- Joins a gearmotor inside a sealed hull to a rotating scrubbing brush outside.
- Datum: the brush-side face of the first bearing; z toward the brush.
- Two bearings, 12 mm bore, 5 wide: z −5 to 0 and −21 to −16.
- Motor shaft: 6 mm with a flat 2.5 from its axis, its tip at z −9.5. The motor's boss, 12 mm across, ends at z −24.5. A window in the mount gives a key access at z −14.5 to −10.5.
- Lip seal for 14 mm at z 1.5 to 5.5; V-ring for 14 mm at z 6.5 to 11.
- Brush holder: starts at z 11, with an 8.3 mm bore 10.5 deep and, from z 12.5 on, a flat 3 from the axis; an M3 screw holds it on.
- 0.5 N m at 200 rpm, 1 N m peak. The wall pushes the brush inward.
- Dirty water at the seals. Six a year.

The brush is pushed inward, so a 14 mm collar rests on the first bearing and passes that push on. The collar runs on to z 11, so lip seal and V-ring share one diameter, and the holder stops against its end. A circlip groove behind the second bearing keeps the spindle from being pulled out.

The motor's shaft enters a 6 mm bore, 15.5 deep, which leaves a 3 mm wall under the second bearing and ends short of the first. An M3 set screw at z −12.5 bears on the motor's flat, between the two bearings and in line with the window.

The nose is 7.97 mm across with a milled flat that turns the holder, and an M3 thread in its end. At 1 N m even the ring left inside the flat, 6 mm outside and 3 inside, sees only about 25 MPa, so strength doesn't choose the material. The seals do: they need a smooth surface that doesn't rust, hence stainless 303, turned from bar.

The model, in FreeCAD:

```python
"""Spindle. Its origin is the collar by which the wall's push reaches the first bearing; a circlip behind the second keeps it in."""

import math
import FreeCAD as App
import Part
from FreeCAD import Vector

SHAFT_D = 12
SHAFT_SEAT_D = 11.97
CLIP_D = 11.5
CLIP_GROOVE = 1.1
END_PLAY = 0.1
BEARING_6801 = (12, 21, 5)
SPINDLE_SEAL = (14, 22, 4)
HOLDER_FROM = 5.5
SPINDLE_JOURNAL, SPINDLE_NOSE_D, SPINDLE_NOSE, SPINDLE_BORE, SPINDLE_DEPTH, SPINDLE_SCREW = 24, 7.97, 10, 6, 15.5, 12.5
SPINDLE_SEAT, SPINDLE_SPAN, SPINDLE_THREAD, SPINDLE_HOLE, SPINDLE_FLAT = 5.5, 16, 7, 10, 3  # seat: from the hull's outer face to the first bearing
SPINDLE_END = SPINDLE_SEAT + HOLDER_FROM + SPINDLE_NOSE


def block(x0, x1, y0, y1, z0, z1):
    return Part.makeBox(x1 - x0, y1 - y0, z1 - z0, Vector(x0, y0, z0))


def rod(d, start, end, at=(0, 0), axis="z"):
    """A cylinder along an axis; at gives the two other coordinates in the order x, y, z."""
    base, direction = {
        "x": (Vector(start, at[0], at[1]), Vector(1, 0, 0)),
        "y": (Vector(at[0], start, at[1]), Vector(0, 1, 0)),
        "z": (Vector(at[0], at[1], start), Vector(0, 0, 1)),
    }[axis]
    return Part.makeCylinder(d / 2, end - start, base, direction)


def spin(*profile):
    """Turns a profile of radius and height about z."""
    points = [Vector(radius, 0, height) for radius, height in profile]
    face = Part.Face(Part.makePolygon(points + points[:1]))
    return face.revolve(Vector(0, 0, 0), Vector(0, 0, 1), 360)


def drilled(d, mouth, depth):
    """A blind hole along z that ends in a drill's point; a negative depth goes down."""
    point = math.copysign(d / 2 / math.tan(math.radians(59)), depth)
    return spin((0, mouth), (d / 2, mouth), (d / 2, mouth + depth), (0, mouth + depth + point))


def clip_groove(bearing):
    """Radius and height of a circlip's groove, from below, under the bearing's face at this height."""
    top = bearing - END_PLAY
    return [(SHAFT_SEAT_D / 2, top - CLIP_GROOVE), (CLIP_D / 2, top - CLIP_GROOVE), (CLIP_D / 2, top), (SHAFT_D / 2, top)]


r, seat, journal, nose = SPINDLE_SEAL[0] / 2, SPINDLE_SEAT + HOLDER_FROM, SHAFT_SEAT_D / 2, SPINDLE_NOSE_D / 2
end, foot = SPINDLE_END, -SPINDLE_JOURNAL
spindle = spin((0, foot), (journal - 0.5, foot), (journal, foot + 0.5), *clip_groove(-SPINDLE_SPAN - BEARING_6801[2]), (SHAFT_D / 2, 0), (r, 0), (r, seat - 0.5), (r - 0.5, seat),
               (nose, seat), (nose, end - 0.5), (nose - 0.5, end), (0, end))
spindle = spindle.cut(block(SPINDLE_FLAT, r, -r, r, seat + 1, end))
spindle = spindle.cut(rod(3, end - SPINDLE_THREAD, end))
spindle = spindle.cut(drilled(2.5, end, -SPINDLE_HOLE))
spindle = spindle.cut(drilled(SPINDLE_BORE, foot, SPINDLE_DEPTH))
spindle = spindle.cut(rod(3, 0, r, (0, -SPINDLE_SCREW), "x"))

result = spindle.removeSplitter()
Part.show(result)
```
